- Job: press the two soft copper jaws of a fuse clip onto the fuse's cap, with about 15 N on each jaw.
- Datum: the cap's axis; "behind" is away from the side where the fuse enters.
- The clip is a U, 8 mm wide. Its back face lies 15.8 mm behind the axis.
- The jaws' outer faces stand 8.8 mm either side of the middle at the back and 7.9 mm at 2.2 mm behind the axis. From 1.2 mm in front of the axis the tips flare outwards.
- Housing walls stand 11.5 mm either side of the middle.
- The spring slides onto the clip along the cap's axis and stays there without fasteners.
- The jaws open a little at each fuse change; the clip runs warm.
- Quantity: 300,000 a year.

Copper carries the current but relaxes when warm, so a separate spring of hard 301 stainless gives the force. It is a U of 0.7 × 7 mm strip, stamped and bent across the grain, with inside radii of four thicknesses.

The back is about 20 mm wide between the legs' middle lines, wider than the clip. Its legs lean in and touch the jaws only 2.2 mm behind the axis, close to the cap. The long back and its round corners give over four fifths of the flex: a leg's rate is some 15 N/mm, where sharp corners would make it 13, so bending it 1 mm further in than it sits gives 15 N. A stiffer spring would turn small bending errors into large changes of force.

So the free legs' inner faces come to 7.1 mm from the middle, and with a fuse in, the jaws hold them at about 8.1 mm: 1 mm × 15 N/mm is 15 N. Legs bent only to 7.8 mm, just inside the empty clip's faces, would give 0.3 mm × 15 N/mm, under 5 N. For fitting, a mandrel holds the legs 16.2 mm apart, clear of the jaws, and the spring slides off it onto the clip.

Bending stress is 15 × 14/(7 × 0.7²/6) = 370 MPa, low for this temper. Outside it measures 20.1 mm free and about 20.4 mm with a fuse in, then 1.3 mm clear of each wall. The tips turn outwards, so a smooth bend and not an edge bears on the copper.

The model, in build123d:

```python
"""Backing spring."""

from math import radians, tan
from build123d import *

FUSE_D = 14.3
COPPER_T = 0.8
JAW_REACH = 15
JAW_NIP = 0.2
JAW_LEAN = 4
SPRING_T, SPRING_R, SPRING_W, SPRING_Y, SPRING_AT, SPRING_TOE = 0.7, 2.8, 7, 10.5, -2.2, (0.6, 2)
SPRING_NIP = 0.9  # the free legs reach in past the jaws' faces, to press 15 N on each with a fuse in


def mirrored(half):
    return [(-a, b) for a, b in half[::-1]] + half


def bent(path, thickness, radius):
    """Section of a strip bent along a middle line."""
    with BuildSketch() as section:
        with BuildLine():
            FilletPolyline(*path, radius=radius + thickness / 2)
        trace(line_width=thickness)
    return section.sketch


def jaw_y(height):
    """The jaws lean in past the cap's middle, so they draw it home."""
    return FUSE_D / 2 - JAW_NIP + COPPER_T / 2 - height * tan(radians(JAW_LEAN))


JAW_ROOT = -JAW_REACH - COPPER_T / 2
SPRING_TIP = jaw_y(SPRING_AT) + (COPPER_T + SPRING_T) / 2 - SPRING_NIP
SPRING_PATH = mirrored([(SPRING_Y, JAW_ROOT - (COPPER_T + SPRING_T) / 2), (SPRING_TIP, SPRING_AT),
                        (SPRING_TIP + SPRING_TOE[0], SPRING_AT + SPRING_TOE[1])])

with BuildPart() as spring:
    with BuildSketch():
        add(bent(SPRING_PATH, SPRING_T, SPRING_R))
    extrude(amount=SPRING_W / 2, both=True)

result = spring.part
```
